A hub motor's cable has to get from the axle to the steering shaft above the wheel without touching the tyre. Design what protects it. 30,000 a year.

Datum: the wheel's centre; x along the axle, z up, in mm. The tyre has a radius of 60 and is 38 wide.

The cable is 3.5 thick and should not bend tighter than a radius of about 11. It rises beside the wheel at x 26.4, from z 7, and must end up on the steering axis, x 0, where an 11 mm bore leads upward. The aluminium fork's leg stands outside the cable; its inner face is at x 28.9 at z 11 and 28.2 at z 69. The fork's crown has flat faces at z 69: round the bore, and at two screw bosses for 2.9 mm screws at x 20.5, 9 in front of and behind the axle's plane. The face round the bore is 27 across; between these faces the crown's underside lies at z 78.

Mud, stones and wet grass come up with the tyre.

Between tyre and crown there are only 9 mm for a 3.5 mm cable. A closed tube would waste height and force the cable to be threaded, so the guard is a channel: the leg and the crown cover its open side. Only round the bore does the crown close it. From x 13.5 to the leg the crown stands 9 mm higher, and mud and grass can get in from the sides. They settle on a cable that lies still, out of the tyre's reach.

It runs up the leg and turns under the crown to just past the steering axis. The walls are 1.5 mm thick. Under the crown its lower face lies at z 62, which leaves 2 mm over the tyre. The inner bend is rounded to suit the cable's radius.

The groove is 5.3 mm wide at the top and narrows to 4 at the foot. That taper lets the mould open straight up, and the cable still lies free. The edge beside the leg follows the leg's slope.

Two ears, 2 mm thick, take the screws from below. The wheel must first be lowered out of the fork, with some slack let down through the shaft: the tyre's edge, at x 19, is in the screwdriver's way, and the guard can drop only 2 mm before it meets the tyre. Then the guard comes off without freeing the cable from the shaft. PA6-GF30 is tough enough for flying stones at this wall.

The model, in build123d:

```python
"""Lead guard. Covered by the leg and the crown, it holds the motor's lead and keeps it off the wheel. Here z counts from the ground: the wheel's centre is at z 60."""

import math
from build123d import *

DRAFT = 0.6  # the least, on ribs and cores
SMALL_CLEAR = 3.2
REAR_R = 60
LEG_IN = 29.5
CROWN_Z = 142
FORK_BOSS = 13
REAR_LEAD, REAR_LEAD_AT, GUARD_WALL, GUARD_SCREWS = 3.5, (26.4, 125.3), 1.5, [(20.5, 9), (20.5, -9)]  # the lead turns at this x and z
UP = Vector(0, 0, 1)
FRONT = Plane.XZ  # x and z as they are; its height is -y


def tan(degrees):
    return math.tan(math.radians(degrees))


def oblong(wide, long, r, x=0, y=0):
    return [(x + u * wide / 2, y + v * long / 2, r) for u, v in ((1, -1), (1, 1), (-1, 1), (-1, -1))]


def outline(corners, z=0, grow=0):
    """A closed wire through corners (x, y, radius), anticlockwise, moved outward by grow."""
    points, edges, ends = [Vector(c[0], c[1], z) for c in corners], [], []
    for k, point in enumerate(points):
        come, go = (point - points[k - 1]).normalized(), (points[(k + 1) % len(points)] - point).normalized()
        turn = math.atan2(come.cross(go).Z, come.dot(go))
        out = (come + go).cross(UP).normalized()
        corner = point + out * (grow / math.cos(turn / 2))
        radius = max(corners[k][2] + math.copysign(1, turn) * grow, 0.3) if len(corners[k]) > 2 else 0
        run = radius * abs(math.tan(turn / 2))
        ends.append((corner - come * run, corner + go * run))
        middle = corner - out * math.copysign(radius * (1 / math.cos(turn / 2) - 1), turn)
        edges.append([Edge.make_three_point_arc(ends[k][0], middle, ends[k][1])] if radius else [])
    return Wire([e for k, arc in enumerate(edges) for e in (*arc, Edge.make_line(ends[k][1], ends[(k + 1) % len(ends)][0]))])


def prism(corners, start, end, draft=0, grow=0, plane=Plane.XY):
    """An outline drawn from one height to another; it narrows on the way by the draft."""
    if not draft:
        return Solid.extrude(plane * Face(outline(corners, start, grow)), plane.z_dir * (end - start))
    return Solid.make_loft([plane * outline(corners, start, grow), plane * outline(corners, end, grow - tan(draft) * abs(end - start))], True)


def peg(at, d, length, draft=0, way=UP):
    """A round pin of diameter d at the given point; it narrows by the draft along its length, which may be negative."""
    plane = Plane(at, z_dir=way * math.copysign(1, length))
    if not draft:
        return Solid.make_cylinder(d / 2, abs(length), plane)
    return Solid.make_cone(d / 2, d / 2 - tan(draft) * abs(length), abs(length), plane)


KINGPIN_FOOT = CROWN_Z - FORK_BOSS
GUARD_FOOT, GUARD_EAR = REAR_R + 8, 2
GUARD_EDGE = [(LEG_IN - 0.8, GUARD_FOOT), (LEG_IN - 1.6, KINGPIN_FOOT)]  # it follows the draft of the leg


def guard_channel(depth=0):
    """Its body, or with a depth its groove: up the inside of the leg, over the tyre and under the kingpin."""
    (x, z), clear = REAR_LEAD_AT, REAR_LEAD / 2 + 0.1 + GUARD_WALL - depth
    low, bend, reach = GUARD_FOOT - depth, 3.2 * REAR_LEAD - clear, 9 * depth
    (foot, _), (head, _) = GUARD_EDGE
    side = [(x - clear, low), (foot + reach, low), (head + reach, KINGPIN_FOOT), (depth - 7.2, KINGPIN_FOOT), (depth - 7, z - clear), (x - clear - 0.6, z - clear, bend)]
    return prism(side, -9, 9, plane=FRONT) & prism(oblong(100, 2 * clear + 1.6, 1), KINGPIN_FOOT, low, DRAFT)


with BuildPart() as guard:
    add(guard_channel())
    add(prism(oblong(8, 2 * GUARD_SCREWS[0][1] + 8, 3.5, GUARD_SCREWS[0][0]), KINGPIN_FOOT, KINGPIN_FOOT - GUARD_EAR))
    add([guard_channel(GUARD_WALL), *(peg((x, y, KINGPIN_FOOT), SMALL_CLEAR, -GUARD_EAR) for x, y in GUARD_SCREWS)], mode=Mode.SUBTRACT)

result = guard.part
```
